Fourteen cables leave a fixed steel tube in the middle of a robot's turning waist, and something that turns with the turret must hold them there and keep water out of the tube. The turret has a 90 mm bore, open at the top, that ends below in a shoulder; heights count from this shoulder, and the metal round the bore reaches about 27 mm, or 42 on one side. Under it the bore is 100 mm, and a lip seal for the tube fills that from −13 to −3 mm and needs a stop above it. The tube, 80 mm outside, ends at +12 mm and mustn't be touched. A split rubber grommet, 56 mm across and 24 mm long with a flange, clamps the cables. 300 a year.

The cap has to be fixed in the turret, so I press it: 90.03 mm outside in the 90 mm bore, with no screws. A collar of 99 mm, 3 mm thick, stops on the shoulder from below. Its underside is then at −3 mm, just where the seal needs its stop.

Inside there are two diameters. Up to +20 mm the bore is 84 mm, which leaves 2 mm all round the fixed tube and 8 mm above its end. The upper 24 mm narrow to 55.5 mm and grip the grommet, so the cables are held in the middle, clear of the tube's rim. The top stands at +44 mm, above all the metal round the bore, so water doesn't collect round the grommet.

It is round throughout, so it is turned from heavy C45 tube and blackened. The wall round the tube is 3 mm.

The model, in build123d:

```python
"""Sleeve cap. Z counts from the underside of the robot's base, so the shoulder in the turret is at z = 388."""

import math
from collections import namedtuple
from build123d import *

STOCK = 3                               # machining stock on castings
BREAK = 0.5
PRESS = 0.03                            # interference of a pin or a bush
WAYS = {"+X": (1, 0, 0), "-X": (-1, 0, 0), "+Y": (0, 1, 0), "-Y": (0, -1, 0), "+Z": (0, 0, 1), "-Z": (0, 0, -1)}
Ring = namedtuple("Ring", "plane d inner stock", defaults=[0, STOCK])               # a round face, open inside "inner"
Flat = namedtuple("Flat", "plane length width stock", defaults=[STOCK])             # a face that is cut from end to end
Seat = namedtuple("Seat", "plane d depth inner chamfer fit", defaults=[0, 0.5, True])       # a bore; its floor is open inside "inner"
Spots = namedtuple("Spots", "plane points d high")                                  # spot faces and counterbores; the plane is their floor
Spigot = namedtuple("Spigot", "plane d high outer")                                 # a pilot that is left standing on a face
Rebate = namedtuple("Rebate", "plane length width radius depth wide")                # a gasket's seat, so wide round a window
Undercut = namedtuple("Undercut", "plane d collar width land bevel", defaults=[0, 0])       # the back of a flange, faced from outside, with its rim broken; above a land the collar is bevelled
Edging = namedtuple("Edging", "plane path points", defaults=[[(0, 0)]])             # a broken edge: lines and arcs about each point, with the metal on their left


def polar(radius, angle):
    return radius * math.cos(math.radians(angle)), radius * math.sin(math.radians(angle))


def spun(profile, plane=Plane.XY):
    """A solid of revolution about the plane's normal, from corners (diameter, height)."""
    points = [(d / 2, 0, z) for (d, z), before in zip(profile, [profile[-1], *profile]) if (d, z) != before]
    return Solid.revolve(Face(Wire.make_polygon(points)), 360, Axis.Z).moved(plane.location)


def rod(d, start, end, plane=Plane.XY, bore=0):
    return spun([(bore, start), (d, start), (d, end), (bore, end)], plane)


def block(x0, x1, y0, y1, z0, z1):
    return Solid.make_box(x1 - x0, y1 - y0, z1 - z0, Plane((x0, y0, z0)))


def cutter(feature):
    """The room that a machined feature takes, about the origin of its plane."""
    f = feature
    if isinstance(f, Ring):
        return rod(f.d, 0, f.stock + 1)
    if isinstance(f, Flat):
        return block(-f.length / 2, f.length / 2, -f.width / 2, f.width / 2, 0, f.stock + 1)
    if isinstance(f, Spots):
        return rod(f.d, 0, f.high + 1)
    if isinstance(f, Spigot):
        return spun([(f.d, 0), (f.outer, 0), (f.outer, f.high + 1), (f.d - 3, f.high + 1), (f.d, f.high - 0.5)])
    if isinstance(f, Rebate):
        return Solid.extrude(pad(Plane.XY, f.length, f.width, f.radius).face(), (0, 0, -f.depth))
    if isinstance(f, Undercut):
        return spun([(f.collar - 2 * f.bevel, -f.width), (f.d + 20, -f.width), (f.d + 20, BREAK + 1), (f.d + 2, BREAK + 1), (f.d - 2 * BREAK, 0), (f.collar, 0),
                     (f.collar, -f.land), (f.collar - 2 * f.bevel, -f.land - f.bevel)])
    if isinstance(f, Edging):
        up = Vector(WAYS["+Z"])
        section = Face(Wire.make_polygon([f.path @ 0 + (up.cross(f.path % 0) * left + up * high) * BREAK for left, high in ((4, 3), (-2, 3), (-2, -3))]))
        return Solid.revolve(section, 360, Axis.Z) if f.path.edges()[0].is_closed else Solid.sweep(section, f.path, transition=Transition.RIGHT)
    if isinstance(f, Seat):
        mouth = [(f.d, -f.chamfer), (f.d + 2 * f.chamfer, 0)] if f.chamfer else [(f.d, 0)]
        return spun([(0, -f.depth), (f.d, -f.depth), *mouth, (0, 0)])
    point = f.d / 2 / math.tan(math.radians(f.point / 2))
    wide = f.tap or f.d
    mouth = [(wide, (wide - f.sink) / 2), (f.sink + 2, 1), (0, 1)] if f.sink else [(wide, 0), (0, 0)]
    if f.tap and f.thread >= f.depth:
        return spun([(0, -f.depth), (f.tap, -f.depth), *mouth])
    return spun([(0, -f.depth - point), (f.d, -f.depth), *[(f.d, -f.thread), (f.tap, -f.thread)] * bool(f.tap), *mouth])


def machine(*features):
    """Cuts features from the piece that is being built."""
    for feature, tool in zip(features, map(cutter, features)):
        add([tool.moved(feature.plane.location * Pos(*p)) for p in getattr(feature, "points", [(0, 0)])], mode=Mode.SUBTRACT)


def pad(plane, length, width, radius):
    with BuildSketch(plane, mode=Mode.PRIVATE) as sketch:
        RectangleRounded(length, width, radius)
    return sketch.sketch


SLEEVE_D = 80
KEYS = {35: (10, 8, 3.3), 30: (6, 6, 2.8), 24: (8, 7, 3.3), 19: (6, 6, 2.8), 15: (5, 5, 2.3)}
Bearing = namedtuple("Bearing", "bore d width")
B6820 = Bearing(100, 125, 13)
SEAL_80 = Bearing(SLEEVE_D, 100, 10)
J1_MOTOR_Z = 430
J1_BEARING_Z, CAP_D, CAP_COLLAR = 357, 90, 3
SPRING_ROOM = 3
J1_SEAT_FLOOR = J1_BEARING_Z + B6820.width + SPRING_ROOM
J1_SEAL_Z = J1_SEAT_FLOOR + 2
CONDUIT_D = 54
BACKLASH = 0.05                         # of each gear. The flanks are ground to this outside, after hardening, and stand here as hobbed
Turned = namedtuple("Turned", "outside inside grooves reliefs", defaults=[(), (), ()])
RAMP = 2.5
KEY_PLAY = 0.3                          # over a key's back


def stepped(start, *steps, chamfer=0.5):
    """Corners of a stepped outside, from pairs (diameter, z where it ends), with both ends chamfered. A negative chamfer suits a bore."""
    points, z = [], start
    for d, end in steps:
        points += [(d, z), (d, end)]
        z = end
    (first, _), (last, _), c = points[0], points[-1], abs(chamfer)
    return [(first - 2 * chamfer, start), (first, start + c), *points[1:-1], (last, z - c), (last - 2 * chamfer, z)]


CAP_Z, CAP_TOP, GROMMET_SEAT, GROMMET_HIGH = J1_SEAL_Z + SEAL_80.width, J1_MOTOR_Z + 2, CONDUIT_D + 1.5, 24
SLEEVE_CAP = Turned(stepped(CAP_Z, (SEAL_80.d - 1, CAP_Z + CAP_COLLAR), (CAP_D + PRESS, CAP_TOP)), stepped(CAP_Z, (SLEEVE_D + 4, CAP_TOP - GROMMET_HIGH), (GROMMET_SEAT, CAP_TOP), chamfer=-1))


def lathe_body(piece):
    inside = list(piece.inside)
    low = [] if inside and inside[0][0] else [(0, piece.outside[0][1])]
    high = [] if inside and inside[-1][0] else [(0, piece.outside[-1][1])]
    with BuildPart(mode=Mode.PRIVATE) as body:
        add(spun([*piece.outside, *high, *inside[::-1], *low]))
        for d, z, width in piece.grooves:
            add(rod(d + 6, z, z + width, bore=d), mode=Mode.SUBTRACT)
        for d, start, end in piece.reliefs:
            add(spun([(d + 1, start - 1), (d, start - 1 + RAMP), (d, end + 1 - RAMP), (d + 1, end + 1)]), mode=Mode.SUBTRACT)
    return body.part


def half_gap(module, count, radius, backlash=BACKLASH):
    """Half the angle of a tooth gap at a radius, for a pressure angle of 20 degrees."""
    involute = lambda angle: math.tan(angle) - angle
    base = module * count / 2 * math.cos(math.radians(20))
    return math.degrees((math.pi * module / 2 + backlash) / (module * count) - involute(math.radians(20)) + involute(math.acos(min(1, base / radius))))


def tooth_gap(teeth, level, backlash):
    """The section of a gap about +X."""
    m, z = teeth.module, teeth.count
    root, tip = m * (z / 2 - 1.25), m * (z / 2 + 1.1)
    low = max(root, m * z / 2 * math.cos(math.radians(20)))
    radii = [low + (tip - low) * f for f in (0, 0.12, 0.35, 0.65, 1)]
    flanks = [[polar(r, side * half_gap(m, z, r, backlash)) for r in radii] for side in (-1, 1)]
    feet = [polar(root, side * half_gap(m, z, root, backlash)) for side in (-1, 1)]
    with BuildSketch(Plane.XY.offset(level), mode=Mode.PRIVATE) as section:
        with BuildLine():
            for flank in flanks:
                Spline(*flank)
            Line(flanks[0][-1], flanks[1][-1])
            Polyline(flanks[0][0], *feet * (low > root), flanks[1][0])
        make_face()
    return section.sketch


def cut_teeth(teeth):
    """Cuts the gaps of a spur gear or a crowned spline; a tooth stands on +X."""
    z, at_ends = teeth.count, teeth.backlash + 2 * teeth.crown
    with BuildPart(mode=Mode.PRIVATE) as gap:
        if teeth.crown:
            loft([tooth_gap(teeth, teeth.start, at_ends), tooth_gap(teeth, (teeth.start + teeth.end) / 2, teeth.backlash), tooth_gap(teeth, teeth.end, at_ends)])
        else:
            extrude(tooth_gap(teeth, teeth.start, teeth.backlash), teeth.end - teeth.start, dir=(0, 0, 1))
    with PolarLocations(0, z, 180 / z):
        add(gap.part, mode=Mode.SUBTRACT)


def key_shape(seat, proud=0):
    """A round-ended key in its seat on the +X side of a shaft."""
    wide, high, in_hub = KEYS[seat.shaft_d]
    with BuildPart(mode=Mode.PRIVATE) as key:
        with BuildSketch(Plane.YZ.offset(seat.shaft_d / 2 + in_hub - KEY_PLAY - high)):
            with Locations((0, seat.start + seat.length / 2)):
                SlotOverall(seat.length, wide, rotation=90)
        extrude(amount=high + proud)
    return key.part


def shaft_piece(body, *gears, keys=(), holes=()):
    with BuildPart() as piece:
        add(lathe_body(body))
        for seat in keys:
            add(key_shape(seat, 1), mode=Mode.SUBTRACT)
        machine(*holes)
        for teeth in gears:
            cut_teeth(teeth)
    return piece.part


result = shaft_piece(SLEEVE_CAP)
```
